On a one-man electric helicopter pack, the arm that carries the right-hand rotor twists in two bearings behind the shoulder; this block holds the inner one, a 50 × 72 × 12 mm ball bearing, to the flat back frame. Measured from the bearing's axis, the frame's face lies 44 mm ahead, and a sheet cover passes 41.3 mm behind and below and slopes up to meet the frame 66 mm above, while a wall against the inboard face keeps the bearing in and brings an M4 screw (6 mm ahead, 42 up), two M5 screws (37 ahead, 20 up and down) and a 12 mm cable bush (26 ahead, 47 up). The bearing pushes with 3.2 kN, downward but swinging from 50° toward the frame to 25° away from it, outdoors under the cover, and ten blocks are needed a year.

The block must hold a bearing seat square to the frame under 3.2 kN, so I mill it from 7075 plate and bore the seat in the same piece.

It is 20 mm thick: 12 mm for the bearing, flush with the inboard face, and 8 mm for a shoulder with a 66 mm bore. The seat is 71.97 mm, a light press for the outer ring. The outline follows the cover at 41 mm radius, which leaves 5 mm of metal round the seat.

Two M8 threads, 17 mm deep and 33 mm above and below the axis, pull the block to the frame. At 25° away from it the bearing pulls with 3.2 × sin 25° = 1.35 kN and pushes down with 2.9 kN, 44 mm off the frame. About the block's lower edge, the upper bolt alone would hold (1.35 × 41 + 2.9 × 44)/74 = 2.5 kN. A 6 mm dowel 48 mm up fixes the position; alone it would take 3,200/28.3 = 113 MPa in shear. Its hole is 9 mm deep and so stops 3 mm short of the cable hole.

The model, in build123d:

```python
"""Right inner bulkhead.

The origin lies on the bearing's axis, in the inboard face. x counts to the rear, away from the frame, and y up; the block reaches from z = 0 to -20.
"""

import math
from build123d import *

SIDES = (1, -1)  # above and below the bearing's axis
TILT_BEARING = (50, 72, 12)  # ISO 15 size 61910
BULK_T = 20
BACK_Y = -44
BULK_R, BULK_SLOPE, BULK_BOLT_Z, DOWEL_Z, BULK_SHOULDER = 41, 65, 33, 48, 66
WIRE_HOLE, WIRE_HOLE_D, WALL_SCREW, STOP_SCREWS = (-26, 47), 12, (-6, 42), [(-37, -20), (-37, 20)]
PITCH = {3: 0.5, 4: 0.7, 5: 0.8, 6: 1, 8: 1.25}
TAP_DRILL = {3: 2.5, 4: 3.3, 5: 4.2, 6: 5, 8: 6.8}
UP = (Align.CENTER, Align.CENTER, Align.MIN)
X = Vector(1, 0, 0)
Z = Vector(0, 0, 1)


def polar(r, angle):
    return r * math.cos(math.radians(angle)), r * math.sin(math.radians(angle))


def run(points, aside=0.0, closed=False):
    """Lines and arcs through corners (x, y) or (x, y, radius), shifted to the left by aside."""
    spots = [Vector(*p[:2]) for p in points]
    marks = []
    for k, (here, given) in enumerate(zip(spots, points)):
        come = (here - spots[k - 1] if k or closed else spots[1] - here).normalized()
        go = (spots[(k + 1) % len(spots)] - here).normalized() if closed or k + 1 < len(spots) else come
        turn, radius = math.atan2(come.cross(go).Z, come.dot(go)), given[2] if len(given) > 2 else 0
        reach = radius * math.tan(abs(turn) / 2)
        middle = here + Z.cross(come + go).normalized() * (math.copysign(radius / math.cos(turn / 2) - radius, turn) + aside)
        marks.append((here - come * reach + Z.cross(come) * aside, middle, here + go * reach + Z.cross(go) * aside))
    edges = []
    for k, (a, b, c) in enumerate(marks):
        if (c - a).length > 1e-6:
            edges.append(Edge.make_three_point_arc(a, b, c))
        if (closed or k + 1 < len(marks)) and ((after := marks[(k + 1) % len(marks)][0]) - c).length > 1e-6:
            edges.append(Edge.make_line(c, after))
    return edges


def outline(points):
    """The face inside corners (x, y) or (x, y, radius)."""
    face = Face(Wire(run(points, closed=True)))
    return face if face.normal_at().Z > 0 else -face


def half_section(points):
    """Half of a turned piece in the XZ plane, from corners (diameter, z), or (diameter, z, chamfer); a negative chamfer is a radius."""
    corners = []
    for k, (d, z, *edge) in enumerate(points):
        if edge and edge[0] > 0:
            here = Vector(d / 2, z)
            ways = [(Vector(p[0] / 2, p[1]) - here).normalized() for p in (points[k - 1], points[(k + 1) % len(points)])]
            corners += [tuple(here + way * edge[0])[:2] for way in ways]
        else:
            corners.append((d / 2, z, -edge[0] if edge else 0))
    return Plane.XZ * outline(corners)


def turned(points):
    with BuildPart() as piece:
        revolve(half_section(points), Axis.Z)
    return piece.part


def tapped(d, depth):
    """The room of a blind tapped hole along -z, with the drill's run-out."""
    bottom = -depth - 2 * PITCH[d]
    return turned([(0, 0), (d, 0), (d, -depth), (TAP_DRILL[d], -depth), (TAP_DRILL[d], bottom), (0, bottom - 0.18 * TAP_DRILL[d])])


def at(point, way=Z, across=None):
    """A place at point, with its z along way and its x along across."""
    return Plane(origin=Vector(point), z_dir=Vector(way), x_dir=across and Vector(across)).location


def teardrop(radius, y):
    """Where the cover's slope and its flat underside, both tangent to a circle about the bearing's axis, cross the upright line whose x is given as y; and where they meet."""
    c, s = polar(1, BULK_SLOPE)
    return (y, (radius - y * c) / s), (radius * (1 + s) / c, -radius), (y, -radius)


def bulkhead_outline():
    top, tail, low = teardrop(BULK_R, BACK_Y)
    return outline([(*top, 1), (*tail, BULK_R), (*low, 1)])


BULK_TAP, DOWEL_D, DOWEL_DEPTH = 17, 6, 9
BULK_BORE = TILT_BEARING[1] - 0.03
LEAD_IN = 0.5


def bulkhead(bore):
    """Drawn as for the left side, with the inboard face on z = 0 and the block above it; the last line mirrors it."""
    with BuildPart() as block:
        extrude(bulkhead_outline(), BULK_T)
        revolve(half_section(bore), Axis.Z, mode=Mode.SUBTRACT)
        with Locations(*[at((BACK_Y, k * BULK_BOLT_Z, BULK_T / 2), -X) for k in SIDES]):
            add(tapped(8, BULK_TAP), mode=Mode.SUBTRACT)
        with Locations(at((BACK_Y, DOWEL_Z, BULK_T / 2), X)):
            Cylinder(DOWEL_D / 2, DOWEL_DEPTH, align=UP, mode=Mode.SUBTRACT)
    return block.part


WALL_TAP, STOP_TAP = 10, 13


def make_left_inner_bulkhead():
    d, width = BULK_BORE, TILT_BEARING[2]
    with BuildPart() as block:
        add(bulkhead([(0, 0), (d + 2 * LEAD_IN, 0), (d, LEAD_IN), (d, width), (BULK_SHOULDER, width), (BULK_SHOULDER, BULK_T), (0, BULK_T)]))
        with Locations(WIRE_HOLE):
            Cylinder(WIRE_HOLE_D / 2, BULK_T, align=UP, mode=Mode.SUBTRACT)
        with Locations(at(WALL_SCREW, -Z)):
            add(tapped(4, WALL_TAP), mode=Mode.SUBTRACT)
        with Locations(*[at(spot, -Z) for spot in STOP_SCREWS]):
            add(tapped(5, STOP_TAP), mode=Mode.SUBTRACT)
    return block.part


result = mirror(make_left_inner_bulkhead(), Plane.XY)
```
